- Lid of a burner's riser, through which all the waste gas enters: silane, arsine, phosphine and hydrogen in nitrogen. It must be gas-tight.
- Datum: the riser's axis, with x along the line of the two large inlets.
- Two elbows of 50 × 2 mm tube stand on it at x −32 and 32, y 0.
- One tube of 12 × 2 mm stands on it at x −12, y 40.
- A process line of up to 3 kg hangs on each elbow, 126 mm out from the elbow's foot.
- Underside: a 1.5 mm gasket, 228.6 mm across with a 114.3 mm bore, on a ring whose mouth is 112.3 mm across. The gasket also closes a nitrogen groove between diameters 132 and 148 mm.
- Eight M14 × 60 bolts on a 190.5 mm circle, straddling the centre lines. They leave room for 14 mm of thickness.
- Lifted off to brush out the riser.
- 100 units a year, one in each.

The lid is a flat disc, 228.6 mm across and 13 mm thick, with eight 16.5 mm holes that pass M14 bolts easily when it is put back. Its underside is plain, so it closes the nitrogen groove all the way round.

Each tube stands in a socket 5 mm deep, with 0.15 mm all round. The socket holds it upright for welding, and 8 mm of plate is left beneath. Below the sockets the passages have the tubes' own bores, 46 and 8 mm, so no ledge collects dust.

The large passages reach 32 + 23 = 55 mm from the axis, just inside the mouth's 56 mm radius. More than 13 mm of plate stays between any two sockets, which leaves room for a fillet weld round each tube.

A hung line puts 29.4 × 0.126 = 3.7 N m on the plate, little for this thickness.

I use 316L for the gases and the welds. A laser-cut disc is turned on both sides for flat faces; the sockets are milled, and the through holes drilled in a jig.

The part in CadQuery (millimetres):

```python
"""Inlet cover."""

import cadquery as cq

EDGE = 0.5
TUBE_PLAY = 0.3
FLANGE_D, BOLT_CIRCLE, BOLTS = 228.6, 190.5, 8
COVER_T = 13
BOLT_HOLE = 16.5  # coarse for M14, and passes a 5/8 in bolt
COVER_SOCKET = 5
ELBOW_D = 50
ELBOW_WALL = 2
ELBOW_X = 32
PORT_FOOT = (-12, 40)
INLET_TUBE = 12
PORT_WALL = 2

COVER_PORTS = [
    (place, d - 2 * wall, d + TUBE_PLAY)
    for place, d, wall in (
        ((-ELBOW_X, 0), ELBOW_D, ELBOW_WALL),
        ((ELBOW_X, 0), ELBOW_D, ELBOW_WALL),
        (PORT_FOOT, INLET_TUBE, PORT_WALL),
    )
]  # place, bore, socket


def flange_disc(t, edge=EDGE):
    """A disc of the flange stack; its bolt holes straddle the centre lines."""
    disc = cq.Workplane("XY").circle(FLANGE_D / 2).extrude(t)
    if edge:
        disc = disc.edges("%CIRCLE").chamfer(edge)
    return (
        disc.faces(">Z")
        .workplane(origin=(0, 0, 0))
        .polarArray(BOLT_CIRCLE / 2, 180 / BOLTS, 360, BOLTS)
        .hole(BOLT_HOLE)
    )


cover = flange_disc(COVER_T)
for place, passage, seat in COVER_PORTS:
    cover = (
        cover.faces(">Z")
        .workplane(origin=(0, 0, 0))
        .pushPoints([place])
        .cboreHole(passage, seat, COVER_SOCKET)
    )

result = cover
```
